A robot's wrist swings on two short shafts, one on each side of the arm's end. Distances are from the face of the arm's hub. Inward there is a 50 H7 bore 29 mm deep, then an M12 thread to 45 mm. Outward, a fork ear begins at 4 mm with a 66 mm hole. It holds a 50 × 72 × 8 lip seal at 8 to 16 mm and a 30210 taper bearing, whose inner ring lies at 19.75 to 39.75 mm. A KM10 locknut, 11 mm wide and set with threadlocker in place of a tab washer, adjusts the bearing, and a cap closes the ear at 63 mm. The radial load reaches 10 kN with starts and stops, about 30 mm out. The wrist swings back and forth all day in dust. 2,000 a year.

The shaft is fixed in the arm, and the bearing's inner ring has to slide on it so that the locknut can set the play. That calls for two fits on one axis: 50.04 mm where it is pressed 28 mm into the hub, and 49.98 mm under seal and bearing. Both are ground in one set-up.

A collar of 62 × 3 mm stops it on the hub's face and clears the ear's hole. An M12 screw through the middle pulls that collar tight, so the press fit alone need not hold. The screw's head sinks into a 19 mm counterbore and leaves the cap free. The outer end carries the M50 × 1.5 thread and stops at 53 mm.

10 kN at 30 mm is 300 N m, or about 25 MPa in the bored section. I choose 42CrMo4 for the seal's track, which is induction-hardened because dust wears a soft one.

CAD program (CadQuery, mm):

```python
"""Pivot shaft."""

import cadquery as cq

PRESS = 0.04  # interference of pressed shafts and outer rings
SLIDE = 0.02  # g6 seats, on which inner rings are pushed by hand
CLEAR = {3: 3.2, 4: 4.5, 5: 5.5, 6: 6.6, 8: 9, 10: 11, 12: 13.5, 16: 17.5, 20: 24, 24: 30}
EAR_BEARING = {"bore": 50, "width": 21.75}  # 30210
EAR_CUP = 18
SHAFT_COLLAR = 3
SHAFT_OUT = 53
SHAFT_SEAT = 35
WRIST_IN = 28
COLLAR_D = 62
SCREW = 12


def seat_and_thread(d, start, nut, end):
    """A bearing's seat, and the thread of the locknut that bears at nut. The thread is drawn at its nominal size; cut to 6g, it lets the cone pass."""
    return [(d - SLIDE, start), (d - SLIDE, nut - 3), (d, nut - 2), (d, end - 1), (d - 2, end)]


SHAFT_D = EAR_BEARING["bore"]
EAR_NUT = EAR_CUP + EAR_BEARING["width"]

# corners (diameter, z)
outer = [
    (0, -WRIST_IN),
    (SHAFT_D - 2, -WRIST_IN),
    (SHAFT_D + PRESS, 2 - WRIST_IN),
    (SHAFT_D + PRESS, 0),
    (COLLAR_D, 0),
    (COLLAR_D, SHAFT_COLLAR),
    *seat_and_thread(SHAFT_D, SHAFT_COLLAR, EAR_NUT, SHAFT_OUT),
    (0, SHAFT_OUT),
]

shaft = (
    cq.Workplane("XZ")
    .polyline([(d / 2, z) for d, z in outer])
    .close()
    .revolve(360, (0, 0), (0, 1))
)

result = (
    shaft
    .faces(">Z")
    .workplane(origin=(0, 0, SHAFT_OUT))
    .cboreHole(CLEAR[SCREW], 1.5 * SCREW + 1, SHAFT_OUT - SHAFT_SEAT)
)
```
